- Guides plastic housings along one side of a short belt lane. It also stops each housing that slides in from the opposite side.
- Mounts on the edge of a lane strip 850 mm long and 10 mm thick. The housings slide on the strip's top.
- M3 threads in that edge, 8 mm deep, at mid-thickness, 130 and 390 mm either side of the middle.
- Housings are 5 mm high and weigh up to 50 g. They arrive at about 0.1 m/s, and cups lift them straight up.
- Another lane begins 7.8 mm from the strip's edge. Guide and screw heads must stay inside that gap.
- Clean room.
- 12 a year.

What touches the housings is a low lip along the strip, so a flat band screwed to the edge does the job. It is 850 mm long and 13 mm high. From the strip's underside it reaches 3 mm above the sliding surface: enough to catch a 5 mm housing, yet below its top, so a lifted housing is soon free.

Stainless 304 resists the rubbing without a coating that would wear off into the clean room. With 1.5 mm of sheet and 1.65 mm button heads, the guide stands out 3.2 mm and leaves 4.6 mm to the next lane.

A 50 g housing at 0.1 m/s brings only 0.25 mJ, so four M3 screws hold it easily. Their 3.4 mm holes sit 5 mm up, at the strip's mid-thickness. The laser cuts everything, and 1 mm radii take the points off the corners.

The model, in FreeCAD:

```python
"""Side guide."""

import FreeCAD as App
import Part
from FreeCAD import Vector

Z = Vector(0, 0, 1)
CLEARANCE = {3: 3.4, 4: 4.5, 5: 5.5, 6: 6.6, 8: 9}
SHEET = 1.5
LANE_T = 10
LANE_B_L = 850
SIDE_GUIDE_H, SIDE_GUIDE_HOLES = 3, (-390, -130, 130, 390)


def drill(shape, d, spots, way, depth):
    return shape.cut([Part.makeCylinder(d / 2, depth, spot, way) for spot in spots])


part = Part.makeBox(LANE_B_L, LANE_T + SIDE_GUIDE_H, SHEET, Vector(-LANE_B_L / 2, 0, 0))
corners = [e for e in part.Edges if e.BoundBox.ZLength > SHEET / 2]
part = part.makeFillet(1, corners)
part = drill(part, CLEARANCE[3], [Vector(y, LANE_T / 2, 0) for y in SIDE_GUIDE_HOLES], Z, SHEET)

result = part
Part.show(result)
```
